This box joins a wafer fork to its robot arm and holds the fork's vacuum gear. One per robot, 200 a year.

Datum: the fork's centreline (y = 0), the wrist's x position, and the box's underside; the fork points to -x.
- It stands on a 57 mm post at y = 55 with a 24 mm spigot, six M4 screws on a 31 mm circle, the first toward +x, and a 3 mm dowel on the same circle, at 150° from +x. Cable and tube come up through it.
- The fork's holder bolts to a face at x = -79: M4 at y = ±16, 4 mm dowels at ±30, all at height 11.7. A 4 mm tube crosses at height 11, from a fitting on the holder that reaches 16 mm in past the face and is 9.2 mm across its corners.
- A sensor arm bolts to the face at x = 31.5: M4 at y = ±26, height 9. Its leads enter at 7.5.
- Inside: a valve 30 x 16 mm, 24.5 mm high with its switch, and a 46 x 28 mm board on spacers.
- Another hand passes at y = -62, and 36 mm above the underside. A 3 mm lid must fit below that.
- Ahead of the box a second lid covers the tube, from height 18 to 27: M3 at x = -48, y = ±35.

Load: 2 kg, 261 mm ahead of the holder's face.

The passing hand sets the outside. The box runs from y = -58 to 85, which leaves 4 mm at one end and covers the post at the other. It is 31 mm high, so with the lid 2 mm remain above. Inside, 27 mm of depth takes the valve with its switch.

I mill it from one block of 6061, because post, holder and sensor arm must all be true to each other. The side walls are 5.5 mm thick, enough for the sensor arm's threads, and the end walls 9 mm. The floor is 4 mm and is clamped flat on the post.

The holder's face lies 47.5 mm ahead of the box, so a neck 80 mm wide and 18 mm high reaches out to it. The load's moment is 19.6 N x 0.261 m = 5.1 N m. With the screws 11.7 mm above the lower edge, each takes about 220 N, little for an M4. The neck is hollow for the tube, which enters the box through an 11 mm hole with room for a rubber bush.

The model, in build123d:

```python
"""Lower wrist housing."""

import math
from build123d import *

SHOULDER_Y = 55
PITCH = {2: 0.4, 2.5: 0.45, 3: 0.5, 4: 0.7, 5: 0.8, 6: 1, 8: 1.25}
CLEAR = {2: 2.4, 2.5: 2.9, 3: 3.4, 4: 4.5, 5: 5.5, 6: 6.6}
TIGHT = 0.02  # comes off a hole that is pressed into
LEAD = 0.5  # lead-in chamfer
SHAFT_PCD = 31
PIN_ANGLE = 30
HAND_W = 63
WALL_BUSH_D = 11
HOLDER_PINS = 30
PEDESTAL_SPIGOT = (24, 3)
LOWER_Z = 689
CASE_H = 31
CASE_FLOOR = 4
CASE_SIDE = 5.5
CASE_END = 9
CASE_INSET = 4.5
LOWER_SPAN = (-58, 85)
NECK_X, NECK_W, NECK_H, NECK_TOP, NECK_POST, NECK_SPOTS = -79, 80, 18, 27, (13, 18), [(-48, -35), (-48, 35)]
HAND_BOARD_Y = -33
HAND_BOARD_HOLES = 19
VALVE_X = -5.5
VALVE_SPOTS = [(11.5, -5.5), (11.5, 5.5)]
LOWER_SIDE = 1
HOLDER_SCREWS = 16
HOLDER_SCREW_Z = 11.7
FITTING_Z = 11
MAPPER_Z = 682
MAPPER_T = 10
STALK_H = 12
STALK_BOLTS = 26
UP = (0, 0, 1)
DOWN = (0, 0, -1)
RIGHT = (1, 0, 0)
LEFT = (-1, 0, 0)
HANGING = (Align.CENTER, Align.CENTER, Align.MAX)
CUT = Mode.SUBTRACT


def polar(r, angle):
    return r * math.cos(math.radians(angle)), r * math.sin(math.radians(angle))


def bolt_circle(pcd, count, start=0):
    return [polar(pcd / 2, start + 360 * k / count) for k in range(count)]


def moved(spots, to, angle=0):
    return [tuple(Vector(*p).rotate(Axis.Z, angle) + Vector(*to))[:2] for p in spots]


def on(z, spots, out=UP):
    """Mouths of holes in a level face; each mouth's z axis points out of the metal."""
    return facing(out, [(x, y, z) for x, y in spots])


def facing(out, points):
    return [Plane(origin=p, z_dir=out).location for p in points]


def drill(mouths, d, depth):
    with Locations(*mouths):
        with Locations((0, 0, 0.3)):
            Cylinder(d / 2, depth + 0.3, align=HANGING, mode=CUT)


def tap(mouths, m, depth):
    """A blind thread, its core hole two pitches deeper."""
    drill(mouths, m, depth)
    drill(mouths, round(m - PITCH[m], 1), depth + 2 * PITCH[m])


def seat(mouths, d, depth):
    """A bore that fits, with its lead-in."""
    drill(mouths, d, depth)
    with Locations(*mouths):
        Cone(d / 2, d / 2 + LEAD, LEAD, align=HANGING, mode=CUT)


def layer(sketch, z0, z1, mode=Mode.ADD):
    extrude(Pos(0, 0, z0) * sketch, z1 - z0, dir=UP, mode=mode)


def rounded(x0, x1, y0, y1, r=0):
    with BuildSketch() as s:
        with Locations(((x0 + x1) / 2, (y0 + y1) / 2)):
            RectangleRounded(x1 - x0, y1 - y0, r) if r else Rectangle(x1 - x0, y1 - y0)
    return s.sketch


def outline(corners):
    """A polygon whose corners (x, y) are sharp and (x, y, radius) are rounded."""
    area = sum(a[0] * b[1] - a[1] * b[0] for a, b in zip(corners, corners[1:] + corners[:1]))
    with BuildSketch() as s:
        Polygon(*[c[:2] for c in (corners if area > 0 else corners[::-1])], align=None)
        for x, y, r in [c for c in corners if len(c) == 3]:
            fillet(s.vertices().sort_by_distance((x, y, 0))[0], r)
    return s.sketch


def both_sides(half):
    """An outline that is symmetric about the x axis, from its +y half."""
    return half + [(c[0], -c[1], *c[2:]) for c in half[::-1]]


SHAFT_SPOTS = bolt_circle(SHAFT_PCD, 6)
PEDESTAL_PIN = polar(SHAFT_PCD / 2, 180 - PIN_ANGLE)  # clocks the lower hand


def case_outline(span):
    return rounded(-HAND_W / 2, HAND_W / 2, *span, 5)


def case_spots(span):
    return [(s * (HAND_W / 2 - CASE_INSET), y) for s in (-1, 1) for y in (span[0] + CASE_INSET, span[1] - CASE_INSET)]


HAND_BOARD_SPOTS = [(-HAND_BOARD_HOLES, 0), (HAND_BOARD_HOLES, 0)]
NECK_ROOM = (NECK_X + 14, CASE_SIDE - HAND_W / 2 - CASE_END, -28, 28)
STALK_Z = MAPPER_Z + MAPPER_T - LOWER_Z


def wrist_housing(span, side):
    """The box with its neck, which carries the blade holder."""
    w, n = HAND_W / 2, NECK_W / 2
    layer(case_outline(span), 0, CASE_H)
    layer(outline(both_sides([(NECK_X, n, 3), (-w, n, 10), (-w, n + 11), (0, n + 11)])), 0, NECK_H)
    for s in (-1, 1):
        y0, y1 = sorted((s * n, s * (n - NECK_POST[1])))
        layer(rounded(NECK_X, NECK_X + NECK_POST[0], y0, y1, 3), NECK_H, NECK_TOP)
    layer(rounded(CASE_SIDE - w, w - CASE_SIDE, span[0] + CASE_END, span[1] - CASE_END, 6.5), CASE_FLOOR, CASE_H, CUT)
    layer(rounded(*NECK_ROOM, 6.5), CASE_FLOOR, NECK_H, CUT)
    drill(facing(LEFT, [(NECK_X, 0, FITTING_Z)]), WALL_BUSH_D, -NECK_X - w + CASE_SIDE)  # the vacuum tube's way
    tap(facing(LEFT, [(NECK_X, y, HOLDER_SCREW_Z) for y in (-HOLDER_SCREWS, HOLDER_SCREWS)]), 4, 9.5)
    tap(on(CASE_H, case_spots(span)), 3, 7)
    tap(on(NECK_H, NECK_SPOTS), 3, 9)
    drill(facing(LEFT, [(NECK_X, y, HOLDER_SCREW_Z) for y in (-HOLDER_PINS, HOLDER_PINS)]), 4 - TIGHT, 8)
    drill(on(CASE_FLOOR, moved(VALVE_SPOTS, (VALVE_X, 0)) + moved(HAND_BOARD_SPOTS, (0, side * HAND_BOARD_Y))), 3, CASE_FLOOR)


with BuildPart() as p:
    wrist_housing(LOWER_SPAN, LOWER_SIDE)
    with Locations((0, SHOULDER_Y)):  # the floor lies flat on the pedestal
        seat(on(0, [(0, 0)], DOWN), PEDESTAL_SPIGOT[0], CASE_FLOOR)
        drill(on(CASE_FLOOR, SHAFT_SPOTS), CLEAR[4], CASE_FLOOR)
        drill(on(CASE_FLOOR, [PEDESTAL_PIN]), 3 + TIGHT, CASE_FLOOR)
    drill(facing(RIGHT, [(HAND_W / 2, y, STALK_Z + STALK_H / 2) for y in (-STALK_BOLTS, STALK_BOLTS)]), 4, CASE_SIDE)
    drill(facing(RIGHT, [(HAND_W / 2, 0, STALK_Z + 4.5)]), 6, CASE_SIDE)

result = p.part
```
